Background: in the base drive of a robot arm, this gear passes the motor's motion on to a centre wheel. The datum is the plane of the centre wheel's upper face.

- Motor pinion: module 2, 21 teeth, 82 mm from the idler's axis, at up to 4,310 rpm. Centre wheel: 45 teeth, 20 mm wide, 106 mm away, almost opposite.
- Tooth force: 2.25 kN at peak, in both directions.
- It runs on one double-row bearing, 17 x 40 x 17.5, whose upper face lies in the datum plane. The bearing's inner ring sits against a fixed boss 28 mm across, which comes down from above.
- Room: 133 mm across and 4 mm above the datum. A reducer lies 22 mm below it.
- Oil bath; 400 a year.

The two centre distances call for a pitch circle of 122 mm, so 61 teeth. I make them 20 mm wide to match the wheel. At peak the root stress is about 2,250 / (20 x 2 x 0.42) = 134 MPa, which is low, but the teeth mesh twice per turn and are loaded on both flanks. So I use 16MnCr5, turned, hobbed and case-hardened.

The bearing's outer ring goes into a bore 0.012 mm under its size, ground after hardening. A puller can still take it off. The ring stops against a lip at the top. The lip needs metal above the teeth, so a collar 52 mm across rises 2.5 mm, leaving 1.5 mm to the roof. Its 35 mm hole clears the fixed boss by 3.5 mm all round.

The bore is 20 mm deep for a 17.5 mm bearing, which leaves a recess below for whatever holds the inner ring. Each tooth is thinned by 0.1 mm for backlash.

The model, in CadQuery:

```python
"""Idler. z = 0 is the lower face of its teeth; the datum plane lies at z = 20."""

import math
import cadquery as cq

LEAD_IN = 0.5  # chamfer on seats and shaft ends
SNUG = 0.012  # interference of a bearing ring or a keyed gear, which a puller takes off


def polar(radius, angle):
    return radius * math.cos(math.radians(angle)), radius * math.sin(math.radians(angle))


module, teeth, width = 2, 61, 20  # it spans from motor 1 to the centre, so that the teeth run at 9.5 m/s
thinning = 0.05  # of each tooth, in modules
radius = module * teeth / 2
backlash = thinning * module

outer = module * (teeth + 2) / 2
hub = 52 / 2
seat = (40 - SNUG) / 2
bore = 35 / 2
length = width + 2.5


def flank_angle(module, teeth, radius, backlash):
    """Half the angle of an involute tooth at that radius, in degrees."""
    pitch, pressure = module * teeth / 2, math.radians(20)
    roll = math.acos(min(1, pitch * math.cos(pressure) / radius))
    return math.degrees((math.pi * module / 2 - backlash) / (2 * pitch) + math.tan(pressure) - pressure - math.tan(roll) + roll)


def spur_gear():
    """Turns the blank and cuts its teeth."""
    blank = (
        cq.Workplane("XZ")
        .polyline([
            (seat + LEAD_IN, 0),
            (outer - LEAD_IN, 0),
            (outer, LEAD_IN),
            (outer, width - LEAD_IN),
            (outer - LEAD_IN, width),
            (hub, width),
            (hub, length - LEAD_IN),
            (hub - LEAD_IN, length),
            (bore + LEAD_IN, length),
            (bore, length - LEAD_IN),
            (bore, width + LEAD_IN),
            (bore + LEAD_IN, width),
            (seat, width),
            (seat, LEAD_IN),
        ])
        .close()
        .revolve(360, (0, 0, 0), (0, 1, 0))
    )

    root, tip = radius - 1.25 * module, radius + 1.05 * module
    radii = [root, (root + tip) / 2, tip]
    half = [flank_angle(module, teeth, r, backlash) for r in radii]
    step = 360 / teeth
    gaps = cq.Workplane("XY").circle(radius + 2 * module)
    for k in range(teeth):
        rise, fall = ([polar(r, k * step + side * a) for r, a in zip(radii, half)] for side in (-1, 1))
        gaps = gaps.lineTo(*rise[0]) if k else gaps.moveTo(*rise[0])
        gaps = gaps.threePointArc(rise[1], rise[2]).lineTo(*fall[2]).threePointArc(fall[1], fall[0])
    return blank.cut(gaps.close().extrude(width))


result = spur_gear()
```
